- Clamps the outer rings of a bearing pair against a shoulder in an aluminium block.
- Datum: the outer ring's end face; the ring is 42 mm outside with a 0.5 chamfer.
- Thread in the block: M44 x 1, from 1.5 to 9 above the datum. Nothing may stand above 9.
- A lock nut, 32 outside and 6 high, turns with the shaft in the middle.
- Axial load from the gears: 342 N at peak, either way.
- Tightened to 50 N m from above, once the shaft is in place.
- Must come out again for a bearing change.
- Need: 400 a year.

The nut must press square on the bearing, so its thread and clamping face are turned in one chucking. Free-cutting steel suits a small threaded ring, and it is blackened against rust.

The bore is 37, which clears the turning lock nut by 2.5 mm all round. The clamping face reaches out to 42, where the 1 mm thread chamfer begins, so it covers the outer ring's land. At 50 N m the clamp force is about 50 / (0.2 x 0.044) = 5.7 kN, far above the 342 N from the gears. On roughly 210 mm² of contact that is 27 MPa.

It is 8 mm wide and stays 1 mm below the limit. Four slots, 5 wide and 2 deep, are cut across the top face, because a spanner can only come from above.

The part in build123d (millimetres):

```python
"""Ring nut."""

from build123d import *

BREAK = 0.3  # broken edge
FINE_PITCH = 1
TOWER = 60
RING_NUT_THREAD, RING_NUT_BORE, RING_NUT_W, RING_NUT_SLOT = 44, 37, 8, (5, 2)  # clamps the outer rings


def chamfered(corners):
    """(diameter, z) points of a half section; a third number breaks that corner."""
    points = []
    for k, (d, z, *size) in enumerate(corners):
        here = Vector(d / 2, z)
        ends = [Vector(c[0] / 2, c[1]) for c in (corners[k - 1], corners[(k + 1) % len(corners)])]
        points += [here + (end - here).normalized() * size[0] for end in ends] if size else [here]
    return [(2 * p.X, p.Y) for p in points]


def half_section(*corners):
    with BuildSketch(Plane.XZ) as section:
        with BuildLine():
            Polyline([(d / 2, z) for d, z in chamfered(corners)], close=True)
        make_face()
    return section.sketch


def spanner_slots(width, reach):
    """Four slots that run outward from that radius."""
    with BuildSketch() as slots:
        with PolarLocations(reach, 4):
            Rectangle(TOWER / 4, width, align=(Align.MIN, Align.CENTER))
    return slots.sketch


width, depth = RING_NUT_SLOT
with BuildPart() as nut:
    revolve(half_section(
        (RING_NUT_BORE, 0, BREAK), (RING_NUT_THREAD, 0, FINE_PITCH), (RING_NUT_THREAD, RING_NUT_W, FINE_PITCH), (RING_NUT_BORE, RING_NUT_W, BREAK)), Axis.Z)
    extrude(Pos(0, 0, RING_NUT_W) * spanner_slots(width, RING_NUT_BORE / 2 - 1), -depth, mode=Mode.SUBTRACT)

result = nut.part
```
